The last wheel of a servo and the shaft that the user's horn sits on. Heights are from the lower bearing's underside.

- Bearings 6 x 10 x 3: the lower at 0 to 3, its inner ring on a fixed boss; the upper at 11.25 to 14.25, its outer ring fixed. Leave 0.15 mm of end play.
- Driven by a 10-tooth pinion, module 0.55, shift +0.25, 25 degrees, on 11 mm centres, heights 1.4 to 7.7; 3:1, backlash 0.04.
- Above that pinion, its gear is 14.6 mm across up to 10.95.
- Case walls are 18.2 mm apart.
- Horn: 25-tooth, 5.9 mm spline up to 19.05, with a 3 mm tapping screw 7 mm deep.
- A sensor shaft enters from below to 6.5: 3 mm across, flats 2 mm apart. It must follow without play.
- 0.62 N·m at stall, with 59 N sideways at the tip.
- 100,000 a year.

Wheel, shaft and spline are one moulding in PA6-GF30, so there is no joint between them to slip. At the spline's 5.45 mm root, round the 2.5 mm screw hole, 0.62 N·m gives about 20 MPa in shear.

The 30-tooth wheel is 17.3 mm across, which fits between the walls, and 5.8 mm thick for the load. The lower bearing is pressed into a 9.96 mm seat in the underside, and a 12 mm skirt completes its wall. Above, a 5.99 mm journal slides into the other bearing.

The hub is 6.7 mm across at the top, which lets the neighbouring wheel pass with 0.3 mm of room. A recess between hub and rim leaves a web of 1.4 to 1.7 mm above the bearing, so the wheel cools more evenly.

The sensor's socket has ordinary clearance, but four crush ribs stand 1.96 mm apart and grip the 2 mm flats.

The part in FreeCAD (millimetres):

```python
"""Output gear."""

import math
import FreeCAD as App
import Part
from FreeCAD import Vector

COVER_H = 12.5
DRAFT = 0.6
RING_H = 0.7
COVER_WALL = 1
FIT, LEAD_IN = 0.06, 0.3  # play a side at seams, and the chamfer of seats
ROOT_R = 0.3
HORN_PILOT = 2.5
HORN_DEPTH = 7
PUSH_FIT = 0.01
BEARING_GRIP = 0.04
SOCKET_GRIP, CRUSH_R, CRUSH_L = 0.04, 0.3, 1.5  # interference on the socket's crush ribs, their radius and the length that grips
STAGE_3 = (0.45, 9, 31, 3.2, 0.045)
STAGE_4 = (0.55, 10, 30, 5.8, 0.04)
PRESSURE_ANGLE, SHIFT, PINION_ADDENDUM, WHEEL_FOOT = 25, 0.25, 0.9, 0.55  # all but the angle in modules
TIP_ROOM = 0.07  # between a pinion's tips and its wheel's roots
GAP, END_PLAY = 0.3, 0.15  # room between pieces that pass each other, and along the axes
WHEEL_GAP = GAP + END_PLAY  # between two gears, which both float
SKIRT_D, SKIRT_H, HUB_D, WEB_T, RIM_BORE = 12, 1.5, 6.7, 1.4, 12.4
SPLINE_D, SPLINE_ROOT, SPLINE_TEETH, SHAFT_END = 5.9, 5.45, 25, 17  # the 25-tooth spline of standard servo horns
BEARING_BORE = 6
BEARING_D = 10
BEARING_W = 3
RELIEF_D = 8.6
POT_SHAFT_D = 3
POT_FLATS = 2
SOCKET_DEPTH = 3.2
UPPER_BEARING_Z = COVER_H + RING_H - COVER_WALL - BEARING_W
WHEEL_3_Z = UPPER_BEARING_Z - GAP - STAGE_3[3]
OUTPUT_WHEEL_Z = WHEEL_3_Z - WHEEL_GAP - STAGE_4[3]
OUTPUT_Z = OUTPUT_WHEEL_Z - SKIRT_H
Z_AXIS = Vector(0, 0, 1)


def level(z):
    return Vector(0, 0, z)


def ring_groove(z, outer, inner, depth, angle=DRAFT):
    """The recess that cores out a gear between hub and rim; it opens at level z.

    It is drafted, and rounded where its walls meet its floor.
    """
    height, way = abs(depth), Vector(0, 0, math.copysign(1, depth))
    taper = height * math.tan(math.radians(angle))
    room = Part.makeCone(outer / 2, outer / 2 - taper, height, level(z), way)
    room = room.cut(Part.makeCone(inner / 2, inner / 2 + taper, height, level(z), way))
    return room.makeFillet(ROOT_R, [e for e in room.Edges if abs(e.CenterOfMass.z - z - depth) < 1e-4])


def gear_outline(z, stage, wheel):
    """Involute teeth of a stage's wheel or pinion, with one full round in each root. A pinion has a tooth on +X, a wheel a gap on -X."""
    module, teeth, shift = stage[0], stage[2 if wheel else 1], -SHIFT if wheel else SHIFT
    angle, step = math.radians(PRESSURE_ANGLE), 360 / teeth
    pitch = module * teeth / 2
    base = pitch * math.cos(angle)
    foot = pitch - module * (WHEEL_FOOT - shift) - TIP_ROOM if wheel else base
    tip = pitch + module * ((1 if wheel else PINION_ADDENDUM) + shift)
    thickness = module * (math.pi / 2 + 2 * shift * math.tan(angle)) - stage[4] / 2

    def flank(part, side):
        """The point that lies so far from foot to tip, and the flank's way there."""
        radius = foot + (tip - foot) * part ** 1.5
        roll = math.acos(base / radius)
        half = thickness / (2 * pitch) + math.tan(angle) - angle - math.tan(roll) + roll
        point = Vector(radius * math.cos(half), side * radius * math.sin(half), 0)
        return point, Vector(math.cos(half - roll), side * math.sin(half - roll), 0)

    def flank_edge(side):
        curve = Part.BSplineCurve()
        curve.interpolate(
            Points=[flank(k / 8, side)[0] for k in range(9)],
            InitialTangent=flank(0, side)[1],
            FinalTangent=flank(1, side)[1],
        )
        return curve.toShape()

    # The root's arc leaves the flank tangentially; its middle lies on the bisector of tangent and chord
    start, way = flank(0, 1)
    stop = App.Rotation(Z_AXIS, step).multVec(flank(0, -1)[0])
    chord = stop - start
    bisector = chord * (1 / chord.Length) - way
    middle = start + bisector * (chord.Length ** 2 / (2 * bisector.dot(chord)))
    tooth = [
        flank_edge(-1),
        Part.Arc(flank(1, -1)[0], Vector(tip, 0, 0), flank(1, 1)[0]).toShape(),
        flank_edge(1),
        Part.Arc(start, middle, stop).toShape(),
    ]
    first = 180 + step / 2 if wheel else 0
    outline = Part.Wire([edge.rotated(Vector(), Z_AXIS, first + k * step) for k in range(teeth) for edge in tooth])
    return Part.Face(outline).translated(level(z))


def flatted(z, diameter, flats, height):
    """A prism with the section of the potentiometer's shaft end."""
    rod = Part.makeCylinder(diameter / 2, height, level(z))
    return rod.common(Part.makeBox(2 * diameter, flats, height, Vector(-diameter, -flats / 2, z)))


def mouth(x, y, z, diameter, way, size=LEAD_IN):
    """The lead-in of a hole that opens at level z, upward (way 1) or downward (-1)."""
    return Part.makeCone(diameter / 2 + size, diameter / 2 - size / 2, 1.5 * size, Vector(x, y, z), Vector(0, 0, -way))


web, shoulder, end = BEARING_W + GAP, UPPER_BEARING_Z - END_PLAY - OUTPUT_Z, SHAFT_END - OUTPUT_Z
spline = shoulder + END_PLAY + BEARING_W
step = 360 / SPLINE_TEETH
tooth = [(SPLINE_ROOT, -0.4), (SPLINE_D, -0.14), (SPLINE_D, 0.14), (SPLINE_ROOT, 0.4)]

gear = Part.makeCylinder(SKIRT_D / 2, SKIRT_H)
gear = gear.fuse(gear_outline(SKIRT_H, STAGE_4, True).extrude(level(STAGE_4[3])))
gear = gear.fuse(Part.makeCylinder(HUB_D / 2 + GAP, shoulder)).removeSplitter()
gear = gear.cut(ring_groove(shoulder, RIM_BORE, HUB_D, web + WEB_T - shoulder))

# Journal, which slides into the upper bearing as the cover goes on
journal_r = (BEARING_BORE - PUSH_FIT) / 2
journal = Part.makeCylinder(journal_r, spline - shoulder - LEAD_IN, level(shoulder))
journal = journal.fuse(Part.makeCone(journal_r, journal_r - (BEARING_BORE - SPLINE_D) / 4, LEAD_IN, level(spline - LEAD_IN)))
gear = gear.fuse(journal).removeSplitter()

# Spline, with a lead-in for the horn
points = [
    App.Rotation(Z_AXIS, (k + part) * step).multVec(Vector(d / 2, 0, 0)) + level(spline)
    for k in range(SPLINE_TEETH) for d, part in tooth
]
gear = gear.fuse(Part.Face(Part.makePolygon(points + points[:1])).extrude(level(end - spline))).removeSplitter()
corner = Part.makePolygon([
    Vector(SPLINE_D / 2 - 0.4, 0, end),
    Vector(SPLINE_D / 2 + 0.2, 0, end - 0.6),
    Vector(SPLINE_D / 2 + 0.2, 0, end),
    Vector(SPLINE_D / 2 - 0.4, 0, end),
])
gear = gear.cut(Part.Face(corner).revolve(Vector(), Z_AXIS, 360))
gear = gear.cut(Part.makeCylinder(HORN_PILOT / 2, HORN_DEPTH, level(end - HORN_DEPTH)))
gear = gear.cut(mouth(0, 0, end, HORN_PILOT, 1))

# Seat of the lower bearing, and the socket of the potentiometer's shaft; four short crush ribs hold its flats without play
gear = gear.cut(Part.makeCylinder((BEARING_D - BEARING_GRIP) / 2, BEARING_W))
gear = gear.cut(Part.makeCylinder(RELIEF_D / 2, web))
gear = gear.cut(mouth(0, 0, 0, BEARING_D, -1))
floor, ribs = end - HORN_DEPTH - 2 * WEB_T, web + SOCKET_DEPTH - CRUSH_L
socket = flatted(web, POT_SHAFT_D + 2 * FIT, POT_FLATS + 2 * FIT, floor - web)
for x in (-POT_SHAFT_D / 4, POT_SHAFT_D / 4):
    for side in (-1, 1):
        y = side * ((POT_FLATS - SOCKET_GRIP) / 2 + CRUSH_R)
        socket = socket.cut(Part.makeCylinder(CRUSH_R, floor - ribs, Vector(x, y, ribs)))
gear = gear.cut(socket)
gear = gear.cut(mouth(0, 0, web, POT_SHAFT_D, -1))

result = gear.removeSplitter()
Part.show(result)
```
